Just under the roof plate of a small quadcopter, a radio receiver needs a place where crashes and vibration don't reach it. The receiver is 10 mm wide, 11 mm long and 3.5 mm thick, weighs 0.6 g, has a flat back and carries its aerial on the lower face, which must stay uncovered; its centre lies 3 mm behind the line through two upright standoffs of 3.5 mm diameter, 24.5 mm apart, whose tops touch the plate. It goes on before the roof is closed, at 1,000 aircraft a year.

With 0.6 g to carry, strength doesn't matter here; holding on without screws and damping vibration do. A strip of TPU between the standoffs does both. It is moulded, with its flat top as the parting face, so the tool is simple.

A ring at each end, 6.4 mm across, has a 3.35 mm bore that stretches over the standoff. The rings are 2.8 mm deep against 1.6 mm for the strip, which gives them more to grip with while the strip stays thin and soft.

The strip runs from 3 mm ahead of the standoffs to 9 mm behind them, so it covers the receiver's whole length. It narrows toward the rear, where it is still 14 mm wide. The receiver hangs from the flat underside on a foam pad, with its aerial facing down and free.

The part in build123d (millimetres):

```python
"""Receiver bridge. Hangs under the top plate, whose underside is z = 0."""

from build123d import *

STANDOFF_D = 3.5
FRONT_POST = (12.25, -49.5)
SLEEVE_D, SLEEVE_BORE = 6.4, STANDOFF_D - 0.15  # each ring stretches over its standoff, and slides on it under about 8 N
BRIDGE_RING, BRIDGE_THICK, BRIDGE_FROM, BRIDGE_TO = 2.8, 1.6, -52.5, -40.5


def rounded(corners):
    """A flat outline through corners (x, y, radius)."""
    if sum(a[0] * b[1] - b[0] * a[1] for a, b in zip(corners, corners[1:] + corners[:1])) < 0:
        corners = corners[::-1]
    with BuildSketch() as outline:
        Polygon(*[corner[:2] for corner in corners], align=None)
        for x, y, radius in corners:
            if radius:
                fillet(outline.vertices().sort_by_distance((x, y, 0))[0], radius)
    return outline.sketch


def both_sides(half):
    return half + [(-x, y, r) for x, y, r in half[::-1]]


x, y = FRONT_POST
with BuildPart() as bridge:
    extrude(rounded(both_sides([(x, BRIDGE_FROM - y, 0), (x, 2.5, 0), (7, BRIDGE_TO - y, 1.5)])), -BRIDGE_THICK)
    with BuildSketch(), Locations((x, 0), (-x, 0)):
        Circle(SLEEVE_D / 2)
    extrude(amount=-BRIDGE_RING)
    with Locations((x, 0), (-x, 0)):
        Hole(SLEEVE_BORE / 2)

result = bridge.part
```
